Each leg of a five-legged chair base is a pressed 2 mm steel shell, open below, and this part closes it underneath from the hub almost to the castor. Measured from the chair's axis, the shell's inside is about 25 mm wide at the 55 mm hub, 32 mm at radius 55, 38 at 175, 46 at 259 and 43 at 278, with its lower edges 94, 94, 103, 98 and 89 mm above the floor; at the hub the shell is 30 mm wide and 39 mm deep outside, and a 15 mm castor socket stands at radius 303. In the base test the castor pushes up with 2,220 N, the finished base passes through plating baths that must run out again, and 100,000 are needed a year.

The castor's push makes 2,220 × 0.2755 = 612 N m at the hub. The open shell, taken as a square channel, would see about 445 MPa there, so this part has to add steel at the lower edge and turn the leg into a tube.

It is a 2 mm strip of S355, the same thickness as the shell, blanked and bent once. The strip is flat for about 178 mm from the hub, then turns down 34 degrees at 132 mm radius. That single bend follows the shell closely enough: the strip sits at most about 3 mm inside the lower edges, where a weld can run along both sides.

Its sides follow the shell's inside with 0.05 mm of play, and its root is cut to the hub's radius. It stops at radius 281, about 15 mm short of the castor socket, which leaves the tip open for the baths. A 4 mm hole at radius 34 drains the hub end. The strip rises 3.5 degrees from the hub, so with the base upright a hole at radius 70 would leave a pool about 2.5 mm deep, about 1.4 ml, in each leg. At radius 34 less than 0.5 mm stays, and there is 4.5 mm of steel for the weld at the hub. The closed leg, taken as square again, sees about 240 MPa there, and about as much in the section through the hole, against the 355 MPa at which S355 yields.

The model, in CadQuery:

```python
"""Leg belly."""

from math import copysign, cos, radians, sin
import cadquery as cq

BASE_R = 303
LEG_T = 2
LEG_FLARE = 0.15
HUB_D = 55
HUB_Z = 116
BELLY_T, BELLY_START, BELLY_L, BELLY_RISE, BELLY_BEND, BELLY_DROP, DRAIN_D, DRAIN_R = 2, (20, 94.5), 186, 3.5, 132, 34, 4, 34
LEG_ROWS = [(15, 133, 26, 39), (55, 133, 36, 39), (95, 132, 38, 36), (135, 130.5, 39, 31), (175, 128, 42, 25), (210, 125, 46, 20),
            (240, 120, 49, 17), (265, 113, 50, 16), (286, 103, 47, 16), (302, 91, 43, 16), (318, 73, 39, 16), (336, 50, 37, 16)]  # crown radius and height, width, depth


def oval(a, b, angle, full=2.6):
    """A point on an oval that is fuller than an ellipse."""
    return tuple(size * copysign(abs(round(v, 9)) ** (2 / full), v) for size, v in ((a, cos(radians(angle))), (b, sin(radians(angle)))))


def leg_form(wall, skirt):
    points = [cq.Vector(r, 0, z) for r, z, _, _ in LEG_ROWS]
    stations = [0.0]  # chord lengths along the crown
    for p, q in zip(points, points[1:]):
        stations.append(stations[-1] + (q - p).Length)
    crown = cq.Edge.makeSpline(points, parameters=stations)
    sections = []
    for point, station, (_, _, width, depth) in zip(points, stations, LEG_ROWS):
        along, a = crown.tangentAt(station, mode="parameter"), width / 2 - wall
        arch = [oval(a, depth - wall, angle, 2.5) for angle in (0, 10, 27, 45, 67, 90, 113, 135, 153, 170, 180)]
        arch = [(a, -skirt), *arch, (-a, -skirt)]
        shell = [(u * (1 - LEG_FLARE * v / (width / 2)), v - depth) for u, v in arch]
        plane = cq.Plane(origin=point, xDir=(0, 1, 0), normal=along)
        sections.append(cq.Workplane(plane).spline(shell).close().val())
    return cq.Solid.makeLoft(sections)


def belly_path():
    chord = 2 * BELLY_BEND * sin(radians(BELLY_DROP / 2))
    heading = radians(BELLY_RISE - BELLY_DROP / 2)
    return (
        cq.Workplane("XZ")
        .moveTo(*BELLY_START)
        .polarLine(BELLY_L, BELLY_RISE)
        .tangentArcPoint((chord * cos(heading), chord * sin(heading)))
        .wire()
        .val()
    )


hollow, path = leg_form(LEG_T, 3), belly_path()
tops = [path.positionAt(u) + path.tangentAt(u).cross(cq.Vector(0, BELLY_T, 0)) for u in (k / 20 for k in range(21))]
edge = []
for p in tops:
    inside = cq.Edge.makeLine(p, p + cq.Vector(0, HUB_D, 0)).intersect(hollow)
    edge.append((p.x, max(v.Y for v in inside.Vertices()) - 0.05))

tip_x, tip_y = edge[-1]
outline = (
    cq.Workplane("XY")
    .spline(edge)
    .lineTo(BASE_R, tip_y)
    .lineTo(BASE_R, -tip_y)
    .lineTo(tip_x, -tip_y)
    .spline([(x, -y) for x, y in reversed(edge)])
    .close()
    .extrude(HUB_Z)
)

# closes the leg into a tube, from the hub to just short of the castor socket
belly = (
    cq.Workplane(cq.Plane(origin=path.positionAt(0), xDir=(0, 1, 0), normal=path.tangentAt(0)))
    .center(0, BELLY_T / 2)
    .rect(HUB_D, BELLY_T)
    .sweep(path, transition="transformed")
    .intersect(outline)
    .cut(cq.Workplane("XY").circle(HUB_D / 2).extrude(HUB_Z))
    # drain hole for the plating baths, close to the hub, where the strip's flat part is lowest
    .cut(cq.Workplane("XY").center(DRAIN_R, 0).circle(DRAIN_D / 2).extrude(HUB_Z))
)

result = belly
```
